A micro servo needs the upper part of its case, which covers the gears, carries the output and mounts the servo. From the centre of its joint face, z up: the case below is 23 x 12.2 mm, with lips 20.9 x 10.1 over their outsides and 0.6 high. On the output axis, x 5.4, wheels up to 9.9 mm across reach z 6.7, a 25° stop lug of 4.8 mm radius, at +x in mid-travel, reaches z 8.6, a bush 6.5 mm across and 2 long starts at z 8.7, and a 4.8 mm spline passes out; the arm sweeps above z 11.7. At x -0.6 are such wheels to z 3.5, a 3.5 mm pinion to z 8.7 and a 0.985 mm pin to z 10.6. At x -6.3 the motor's 2.4 mm pinion reaches z 1.9. Travel ends at ±95° under 0.137 N m. Four 1 mm thread-forming screws at x ±9.95, y ±4.55 reach z 4.65. It mounts under a plate with a 23.4 x 12.4 cut-out and two 2 mm screws at 28 centres. Yearly need: 200,000.

The outline follows the gears: a box over the wide wheels, an 11.8 mm tower over the output and a 6 mm boss over the pinion. It is injection moulded in ABS, parted at its rim.

- **Walls.** The box has 1 mm, thinned to 0.9 by scallops that give the wheels a 10.4 mm room. The tower has just under 0.9.
- **Bush seat.** It is 6.46 mm, a 0.04 press, and 1.9 deep, so the bush stands 0.1 proud as the thrust face.
- **Pin seat.** It is 0.975 mm and blind. A pip on top leaves 0.7 mm over it; without the pip it would be 0.45.
- **Stops.** Two ribs on the tower's roof and wall, 1.9 high, have faces shaped like the lug's flanks. They touch on about 2.6 mm², 13 MPa at stall.
- **Screws.** The 0.8 mm pilots are 5.2 deep, so no screw bottoms.
- **Tabs.** They are 2.2 thick and span 32.5, with 2.3 mm holes slotted out to the ends.

The top also has a shallow recess of 6.4 x 10.4 mm.

The model, in CadQuery:

```python
"""Top case. Heights count from the underside of the whole servo, so the joint face lies at z = 16."""

import cadquery as cq
import math

CASE_L, CASE_W, CASE_R = 23, 12.2, 0.9  # at the rims; the draft takes the width down to between 12 and 12.1
DRAFT = 0.5
WALL = 1
UPPER_SEAM = 16
SHOULDER = 22.9
TOWER_TOP = 27.3
EDGE_R = 0.2
OUTPUT_X = 5.4
SCREW_X, SCREW_Y = 9.95, 4.55
SCREW_SPOTS = [(sx * SCREW_X, sy * SCREW_Y) for sx in (-1, 1) for sy in (-1, 1)]
ROOM_R = 0.4
LEAD_IN, FLOOR_R = 0.2, 0.25  # chamfer at the mouths of seats, and the radius round floors and roofs
TAB_SPAN, TAB_T, TAB_R, TAB_BLEND = 32.5, 2.2, 0.9, 0.15
MOUNT_PITCH, MOUNT_D, MOUNT_SLOT = 28, 2.3, 1.2  # micro servo mounting: two 2 mm screws at 28 centres
NOSE_CHAMFER, SHOULDER_R = 0.9, 0.1
TOWER_D, BOSS_D, TOWER_EDGE_R, TOWER_BLEND = 11.8, 6, 0.35, 0.15
PIP_D, PIP_H = 2.5, 0.25
RECESS_X, RECESS_L, RECESS_W, RECESS_DEPTH, RECESS_R = -6.9, 6.4, 10.4, 0.25, 0.4
DIMPLE_D, DIMPLE_DEPTH, NUB_D = 2.5, 0.2, 0.9
SPLINE_HOLE = 5.1
GEAR_ROOF, TOWER_ROOF, BUSH_STOP = 21.5, 24.8, 26.7
TOWER_BORE, BOSS_BORE, BORE_BLEND = 10.1, 4, 0.5
WHEEL_ROOM_D = 10.4  # shallow scallops beside the wheels thin the wall to 0.9
STOP_RIB_R, STOP_RIB_H, STOP_RIB_END = 3.3, 1.9, 145  # two ribs on the tower's roof and wall, from the lug's end positions to this angle
PILOT_D, PILOT_DEPTH, PILOT_POST_R = 0.8, 5.2, 1.35  # for 1 mm thread-forming screws
MODULE = 0.3
PINION_TEETH, WHEEL_TEETH = 9, 31
PIN_X = OUTPUT_X - MODULE * (PINION_TEETH + WHEEL_TEETH) / 2
RUN_PLAY = 0.015  # every journal of the train is f7 in an H7 bore, which keeps the output's backlash under 1.5 degrees
PIN_Z, PIN_D, PIN_L, PIN_END_PLAY = 14.6, 1, 12, 0.25  # the gear pin, pressed into two blind holes
PIN_PRESS = 0.01
PIN_SEAT = PIN_D - RUN_PLAY - PIN_PRESS
BUSH_D = 6.5
BUSH_PRESS = 0.04
THRUST_D = 5.7
LUG_ANGLE, LUG_CORNER_R = 25, 1  # the stop lug: a sector of three teeth, left standing over the wheel up to the shoulder
TRAVEL = 95  # to each stop; the controller uses 90
SLOPE = math.tan(math.radians(DRAFT))


def level(z, x=0):
    return cq.Workplane("XY", origin=(x, 0, z))


def room_outline(z, post_r, wall=WALL):
    """The inside of a case piece at its rim, between its corner posts."""
    half_l, half_w = CASE_L / 2 - wall, CASE_W / 2 - wall
    # where the posts meet the side walls and the end walls, and a point on their round between
    x = SCREW_X - math.sqrt(post_r**2 - (half_w - SCREW_Y) ** 2)
    y = SCREW_Y - math.sqrt(post_r**2 - (half_l - SCREW_X) ** 2)
    mid_x, mid_y = SCREW_X - post_r / math.sqrt(2), SCREW_Y - post_r / math.sqrt(2)
    wire = (
        level(z)
        .moveTo(half_l, -y)
        .lineTo(half_l, y)
        .threePointArc((mid_x, mid_y), (x, half_w))
        .lineTo(-x, half_w)
        .threePointArc((-mid_x, mid_y), (-half_l, y))
        .lineTo(-half_l, -y)
        .threePointArc((-mid_x, -mid_y), (-x, -half_w))
        .lineTo(x, -half_w)
        .threePointArc((mid_x, -mid_y), (half_l, -y))
        .close()
        .val()
    )
    return level(z).newObject([wire.fillet2D(ROOM_R, wire.Vertices())]).toPending()


def twin_outline(z, tower_d, boss_d, blend=BORE_BLEND):
    """The tower round the output and the boss round the gear pin, blended."""
    tower, boss, apart = cq.Vector(OUTPUT_X, 0, 0), cq.Vector(PIN_X, 0, 0), OUTPUT_X - PIN_X
    to_tower, to_boss = tower_d / 2 + blend, boss_d / 2 + blend
    along = (apart**2 + to_boss**2 - to_tower**2) / (2 * apart)
    blends = [boss + cq.Vector(along, side * (to_boss**2 - along**2) ** 0.5, 0) for side in (1, -1)]
    on_tower = [c + (tower - c).normalized() * blend for c in blends]
    on_boss = [c + (boss - c).normalized() * blend for c in blends]
    middle = [c + ((tower - c).normalized() + (boss - c).normalized()).normalized() * blend for c in blends]
    return (
        level(z)
        .moveTo(on_tower[1].x, on_tower[1].y)
        .threePointArc((OUTPUT_X + tower_d / 2, 0), (on_tower[0].x, on_tower[0].y))
        .threePointArc((middle[0].x, middle[0].y), (on_boss[0].x, on_boss[0].y))
        .threePointArc((PIN_X - boss_d / 2, 0), (on_boss[1].x, on_boss[1].y))
        .threePointArc((middle[1].x, middle[1].y), (on_tower[1].x, on_tower[1].y))
        .close()
    )


def polar(radius, angle):
    return radius * math.cos(math.radians(angle)), radius * math.sin(math.radians(angle))


def sector(start, end):
    """A wedge about the origin between two angles, which reaches past the tower."""
    return cq.Workplane("XY").polyline([(0, 0), polar(TOWER_D, start), polar(TOWER_D, end)]).close()


def lug(height):
    """The output gear's shoulder with the stop lug on +X, and the round corners that the cutter leaves between them."""
    return (
        cq.Workplane("XY")
        .circle(THRUST_D / 2)
        .extrude(height)
        .union(sector(-LUG_ANGLE / 2, LUG_ANGLE / 2).extrude(height))
        .edges("|Z")
        .edges(cq.selectors.BoxSelector((0, -THRUST_D, -1), (THRUST_D / 2 - 0.01, THRUST_D, height + 1)))
        .fillet(LUG_CORNER_R)
    )


def room(outline, height):
    """A drafted hollow from its rim, rounded where it ends."""
    return outline.extrude(height, taper=DRAFT).faces(">Z").edges().fillet(FLOOR_R)


def seat(d, depth):
    """A flat-bottomed hole up from z = 0, with a lead-in."""
    return (
        cq.Workplane("XZ")
        .polyline([(0, 0), (d / 2 + LEAD_IN, 0), (d / 2, 1.5 * LEAD_IN), (d / 2, depth), (0, depth)])
        .close()
        .revolve(360, (0, 0), (0, 1))
    )


def case_outline(length=CASE_L, corner=CASE_R):
    return cq.Sketch().rect(length, CASE_W).vertices().fillet(corner)


height = SHOULDER - UPPER_SEAM
tabs = (
    level(UPPER_SEAM)
    .placeSketch(case_outline(TAB_SPAN, TAB_R))
    .extrude(TAB_T, taper=DRAFT)
    .faces(">Z")
    .edges()
    .fillet(SHOULDER_R)
)
for side in (-1, 1):
    tabs = tabs.cut(level(UPPER_SEAM, side * MOUNT_PITCH / 2).circle(MOUNT_D / 2).extrude(TAB_T, taper=-DRAFT))
    tabs = tabs.cut(
        level(UPPER_SEAM, side * TAB_SPAN / 2).rect(TAB_SPAN - MOUNT_PITCH, MOUNT_SLOT).extrude(TAB_T, taper=-DRAFT)
    )

# where the tabs leave the end walls
tab_top = UPPER_SEAM + TAB_T
blends = (
    level(UPPER_SEAM)
    .placeSketch(case_outline())
    .extrude(TAB_T + WALL, taper=DRAFT)
    .union(level(tab_top - WALL).box(CASE_L + WALL, CASE_W + WALL, WALL, centered=(True, True, False)))
    .edges(
        cq.selectors.BoxSelector(
            (-CASE_L / 2, -CASE_W / 2, tab_top - 0.001), (CASE_L / 2, CASE_W / 2, tab_top + 0.001)
        )
    )
    .fillet(TAB_BLEND)
    .intersect(cq.Workplane("XY").box(TAB_SPAN, CASE_W - 2 * (SHOULDER_R + TAB_BLEND), 2 * SHOULDER))
)

case = (
    level(UPPER_SEAM)
    .placeSketch(case_outline())
    .extrude(height, taper=DRAFT)
    .faces(">Z")
    .edges()
    .fillet(SHOULDER_R)
)
nose = (
    cq.Workplane("XZ")
    .center(-CASE_L / 2 + SLOPE * height, SHOULDER)
    .polygon(4, 2 * NOSE_CHAMFER)
    .extrude(CASE_W, both=True)
)
case = case.cut(nose).union(tabs).union(blends)

# tower, boss and pip
tower = (
    twin_outline(SHOULDER, TOWER_D, BOSS_D, TOWER_BLEND)
    .extrude(TOWER_TOP - SHOULDER, taper=DRAFT)
    .faces(">Z")
    .edges()
    .fillet(TOWER_EDGE_R)
)
pip = level(TOWER_TOP, PIN_X).circle(PIP_D / 2).extrude(PIP_H).faces(">Z").edges().fillet(EDGE_R)
case = case.union(tower).union(pip)

# shallow recess with its dimple
recess = (
    level(SHOULDER, RECESS_X)
    .placeSketch(cq.Sketch().rect(RECESS_L, RECESS_W).vertices().fillet(RECESS_R))
    .extrude(-RECESS_DEPTH)
)
dimple = level(SHOULDER - RECESS_DEPTH, RECESS_X).circle(DIMPLE_D / 2).circle(NUB_D / 2).extrude(-DIMPLE_DEPTH)
case = case.cut(recess).cut(dimple)

# gear room with its scallops, and the room in tower and boss
case = case.cut(room(room_outline(UPPER_SEAM, PILOT_POST_R), GEAR_ROOF - UPPER_SEAM))
for x in (PIN_X, OUTPUT_X):
    scallop = level(UPPER_SEAM, x).circle(WHEEL_ROOM_D / 2).extrude(GEAR_ROOF - 3 * FLOOR_R - UPPER_SEAM, taper=DRAFT)
    case = case.cut(scallop)
case = case.cut(
    room(twin_outline(GEAR_ROOF - 2 * FLOOR_R, TOWER_BORE, BOSS_BORE), TOWER_ROOF - GEAR_ROOF + 2 * FLOOR_R)
)

# spline hole, seats of the bush and the gear pin, and screw pilots
case = (
    case.cut(level(0, OUTPUT_X).circle(SPLINE_HOLE / 2).extrude(2 * SHOULDER))
    .edges("%CIRCLE")
    .filter(lambda e: abs(e.Center().z - TOWER_TOP) < 0.001 and abs(e.radius() - SPLINE_HOLE / 2) < 0.001)
    .fillet(EDGE_R)
)
for x, d, end in ((OUTPUT_X, BUSH_D - BUSH_PRESS, BUSH_STOP), (PIN_X, PIN_SEAT, PIN_Z + PIN_L + PIN_END_PLAY)):
    case = case.cut(seat(d, end - TOWER_ROOF).translate((x, 0, TOWER_ROOF)))
for x, y in SCREW_SPOTS:
    case = case.cut(seat(PILOT_D, PILOT_DEPTH).translate((x, y, UPPER_SEAM)))

# stop ribs, whose faces have the shape of the lug's flanks
rib_h = STOP_RIB_H + 2 * LEAD_IN
rib = (
    cq.Workplane("XY")
    .circle((TOWER_D + TOWER_BORE) / 4)
    .circle(STOP_RIB_R)
    .extrude(rib_h)
    .intersect(sector(TRAVEL, STOP_RIB_END).extrude(rib_h))
    .cut(lug(rib_h).rotate((0, 0, 0), (0, 0, 1), TRAVEL))
    .translate((OUTPUT_X, 0, TOWER_ROOF - STOP_RIB_H))
)
case = case.union(rib).union(rib.mirror("XZ"))

result = case
```
